- Sits between the shoulder of a wheel's fixed axle and the robot's steel plate, and passes on the nut's clamping force.
- Axle: 14 mm across, with two flats 10 mm apart that end at the shoulder. The round shoulder itself is only 14.8 mm across.
- Nut: M14 x 1.5, tightened to 35 N m, on the plate's far side; its face is 22 mm across.
- A turning cover lies 4 mm behind the shoulder.
- Up to 4 mm of axle length is free for it.
- Indoor robots, damp floors.
- Quantity: 20,000 a year.

The nut pulls with about 35 / (0.2 × 0.014) = 12.5 kN, and the shoulder is hardly wider than the thread. With a plain round hole of 14.2 mm, only 13 mm² would touch, at more than 900 MPa. So the hole has flats 10.2 mm apart, and the washer also rests on the ends of the axle's flats. That makes 41 mm², at about 305 MPa.

Soft steel would still yield there, so the washer is C45, pierced, blanked and then hardened. Zinc plating protects it from damp.

The outside is 22 mm, to match the nut's face, which spreads the load on the plate to about 50 MPa. At 3 mm it is stiff enough to carry the force outwards from the small shoulder, and stays within the length allowed.

The part in FreeCAD (millimetres):

```python
"""Axle washer."""

import FreeCAD as App
import Part
from FreeCAD import Vector

FLATS = 10  # their ends make most of the shoulder: 41 mm2, 310 MPa with the nut at 35 N m
WASHER = (14.2, 22, 3)  # bore, outside, thickness
WASHER_FLATS = FLATS + 0.2


def make_axle_washer():
    part = Part.makeCylinder(WASHER[1] / 2, WASHER[2])
    # keyed on the axle's flats
    bore = Part.makeCylinder(WASHER[0] / 2, WASHER[2])
    flats = Part.makeBox(WASHER_FLATS, WASHER[1], WASHER[2],
                         Vector(-WASHER_FLATS / 2, -WASHER[1] / 2, 0))
    return part.cut(bore.common(flats))


result = make_axle_washer()
Part.show(result)
```
